This part holds the gear motor that drives a roller table. Datum: midway between two M8 nuts in the frame's rear rail, 100 apart; x right, z up, seen from the motor's side.

- Shaft at x -34.4, z 72.3. Its boss is 34 across. Four M6 threads on a 73.5 square, with its middle 18 to the right of the shaft.
- The motor weighs 4 kg, with its centre about 100 in front of its mounting face.
- A chain runs 20 behind the motor's mounting face, up to the left at 58°, and pulls 126 N at most. It must be tensioned by moving the motor about 4 either way.
- Free space: x -80 to 83, and up to z 122 under the deck. The part should also close this opening in the table's back.
- Dry hall, damp wiping.
- 200 a year.

With the motor's face and the nuts' heads in one plane, a flat plate does the job and needs no bend. It is 158 wide and runs from z -17 to 117, which fills the opening and leaves 5 under the deck, enough for 4 of upward travel.

The two M8 holes are upright slots, 9 wide with 8 of travel. Sliding the plate down tightens the chain, and the motor's own four holes stay round. The boss hole is 34.5, for 0.5 of play.

The motor's weight (39 N x 100 mm) and the chain's pull bend the plate the same way, with about 6 N m together. The plate is gripped only between the two nuts' heads and their washers, 16 across, and the slots take 9 of that at each, so no more than 14 mm of the 3 mm sheet is counted. That has a section modulus of 21 mm³, and the stress comes to about 285 MPa, while 304 yields at about 210 MPa. The sheet beside the washers helps, but by how much is not worked out, so the plate as drawn isn't shown to hold the motor. It must be 4 mm thick, which gives 37 mm³ and about 160 MPa. The plate is of 304, which needs no coating. It is laser cut and deburred.

The model, in build123d:

```python
"""Motor mount. It closes the opening in the table's back. The origin lies between its two bolts, on the face toward the rail."""

import math
from build123d import *

DOWN = (0, 0, -1)
REAR = (0, 1, 0)
BOTH = (-1, 1)
UNDER = (Align.CENTER, Align.CENTER, Align.MAX)
LINE_Z = 780  # top of the table's rollers, above the floor
CLEAR = {3: 3.4, 4: 4.5, 5: 5.5, 6: 6.6, 8: 9, 16: 17}
NOSE_PLAY = 0.5
GEAR_OFFSET = 18
GEAR_BOLTS = 73.5
GEAR_BOSS = 34
MOTOR_SLOT = 8
MID_RAIL_Z = 575
REAR_PANEL_X = 165
REAR_PANEL_L = 158
CHAIN_PITCH = 12.7
LOOP_SPAN, MOTOR_SPAN, CHAIN_DIP = 7, 10, 58  # pitches between sprockets; degrees from the leftmost roller down to the motor
ROLLERS, ROLLER_D, ROLLER_PITCH = 7, 50, LOOP_SPAN * CHAIN_PITCH
ROLLER_Z = LINE_Z - ROLLER_D / 2
ROLLER_XS = [(k - (ROLLERS - 1) / 2) * ROLLER_PITCH for k in range(ROLLERS)]
TABLE_MOTOR_X = ROLLER_XS[0] + MOTOR_SPAN * CHAIN_PITCH * math.cos(math.radians(CHAIN_DIP))
TABLE_MOTOR_Z = ROLLER_Z - MOTOR_SPAN * CHAIN_PITCH * math.sin(math.radians(CHAIN_DIP))
MOUNT_X = -REAR_PANEL_X
MOUNT_T = 3
MOUNT_LOW = 17
MOUNT_TOP = 117
MOUNT_BOLT_X = 50


def facing(way, *points, x=None):
    """A place at each point, with its z along way."""
    return [Plane(origin=p, x_dir=x, z_dir=way).location for p in points]


def at(way, point, x=None):
    return facing(way, point, x=x)[0]


def grid(pitches, at=(0, 0)):
    """The four corners of a hole pattern."""
    return [(at[0] + a * pitches[0] / 2, at[1] + b * pitches[1] / 2) for a in BOTH for b in BOTH]


def drill(places, d, depth):
    """Holes that go in against each place's z."""
    with Locations(*places):
        Cylinder(d / 2, depth, align=UNDER, mode=Mode.SUBTRACT)


MOTOR_BOLTS = grid((GEAR_BOLTS, GEAR_BOLTS), (0, -GEAR_OFFSET))  # about a gear motor's shaft

shaft = at(REAR, (TABLE_MOTOR_X - MOUNT_X, MOUNT_T, TABLE_MOTOR_Z - MID_RAIL_Z), DOWN)
with BuildPart() as mount:
    with BuildSketch(Plane.XZ):
        with Locations((0, MOUNT_TOP)):
            RectangleRounded(REAR_PANEL_L, MOUNT_TOP + MOUNT_LOW, 5, align=(Align.CENTER, Align.MAX))
        with GridLocations(2 * MOUNT_BOLT_X, 0, 2, 1):  # the mount slides down to tension the chain
            SlotCenterToCenter(MOTOR_SLOT, CLEAR[8], rotation=90, mode=Mode.SUBTRACT)
    extrude(amount=-MOUNT_T)
    drill([shaft], GEAR_BOSS + NOSE_PLAY, MOUNT_T)
    drill([shaft * Pos(x, y) for x, y in MOTOR_BOLTS], CLEAR[6], MOUNT_T)

result = mount.part
```
